Background: a ring-shaped scanner frame has sloping round rods, and some of them carry a hand screw that bears on the vessel and steadies the frame. The boss fixes that screw to its rod.

Requirements:
- The rod is aluminium, 15 mm in diameter. Its middle is free for at least 60 mm along its length.
- The screw is M10 with 66 mm of thread. It stands square to the rod, passes beside it and travels 14 mm either way.
- The screw pushes back with 1,500 N along its own axis at a firm 3 N m.
- The boss must not slide or turn on the rod, and should fit on either side of it.
- Holes in the rod should weaken it as little as possible against the screw's push.
- No welding.
- Nine a year, used wet.

Without welding, the boss needs a seat on the rod. I mill it from 6061 as a 20 mm barrel with a 50 mm saddle, hollowed to the rod's 15 mm. The screw's axis lies 16 mm from the rod's, which leaves 3.5 mm of metal between thread and rod.

The barrel is 28 mm long and threaded right through, so the screw is well guided and the aluminium thread is lightly loaded.

Two M5 screws pull the saddle on. The thrust goes through two 5 mm dowels instead. It acts 16 mm from the rod's axis, so it also tries to turn the boss, with 1,500 × 16 = 24,000 N mm. The dowels hold that at the rod's surface, 7.5 mm from its axis: 24,000 / 7.5 = 3,200 N, and 3,200 / (2 × 19.6 mm²) = 82 MPa in shear, which hardened pins bear easily. Screws and dowels all enter the rod square to the thrust, so their holes lie on its neutral axis, where bending stress is least.

The boss is the same above and below its middle, so it can be turned over for the rod's other side.

The model, in CadQuery:

```python
"""Steadying boss. Two screws hold its saddle on the rod, and two dowels take the thrust"""

import math
import cadquery as cq

ROD_D = 15
DOWEL_D, DOWEL_SEAT = 5, 6  # the hardened dowels, and their depth in the boss
BOSS_D = 20
BOSS_L = 28
BOSS_OFFSET = 16
SADDLE_L, SADDLE_H, SADDLE_T = 50, 14, 11.5  # the boss's foot on its rod
SADDLE_SCREWS, SADDLE_DOWELS, SADDLE_DOWEL_Y = (-17.5, 17.5), (-9, 9), BOSS_OFFSET - ROD_D / 2 - DOWEL_SEAT
CLEARANCE = {2: 2.4, 2.5: 2.9, 3: 3.4, 4: 4.5, 5: 5.5, 6: 6.6}
LEAD_IN, POINT = 0.3, math.tan(math.radians(31))


def reamed(d, depth):
    """An H7 hole with its lead-in."""
    core = round(d - 0.2, 1)
    return (
        cq.Workplane("XY")
        .polyline([
            (0, 0),
            (d / 2 + LEAD_IN, 0),
            (d / 2, -LEAD_IN),
            (d / 2, -depth),
            (core / 2, -depth),
            (core / 2, -depth - 0.6),
            (0, -depth - 0.6 - POINT * core / 2),
        ])
        .close()
        .revolve(360, (0, 0, 0), (0, 1, 0))
    )


mouth = BOSS_OFFSET - math.sqrt(ROD_D ** 2 - CLEARANCE[5] ** 2) / 2 + 0.1

foot = (
    cq.Workplane("XY", origin=(0, 0, -SADDLE_H / 2))
    .moveTo(-SADDLE_L / 2, SADDLE_T)
    .lineTo(-SADDLE_L / 2, 0)
    .lineTo(-BOSS_D / 2, 0)
    .threePointArc((0, -BOSS_D / 2), (BOSS_D / 2, 0))
    .lineTo(SADDLE_L / 2, 0)
    .lineTo(SADDLE_L / 2, SADDLE_T)
    .close()
    .extrude(SADDLE_H)
    .edges("|Z and (not >Y)")
    .fillet(3.2)
)
rod = cq.Workplane("YZ", origin=(0, BOSS_OFFSET, 0)).circle(ROD_D / 2).extrude(SADDLE_L / 2, both=True)
screws = (
    cq.Workplane("XZ")
    .pushPoints([(x, 0) for x in SADDLE_SCREWS])
    .circle(CLEARANCE[5] / 2)
    .extrude(mouth, both=True)
)

boss = (
    cq.Workplane("XY")
    .circle(BOSS_D / 2)
    .extrude(BOSS_L / 2, both=True)
    .edges("%CIRCLE")
    .chamfer(1)
    .union(foot)
    .cut(rod)
    .faces(">Z")
    .workplane(origin=(0, 0, 0))
    .hole(10)
    .cut(screws)
)

dowel = reamed(DOWEL_D - 0.02, mouth - SADDLE_DOWEL_Y)
for x in SADDLE_DOWELS:
    boss = boss.cut(dowel.translate((x, mouth, 0)))

result = boss
```
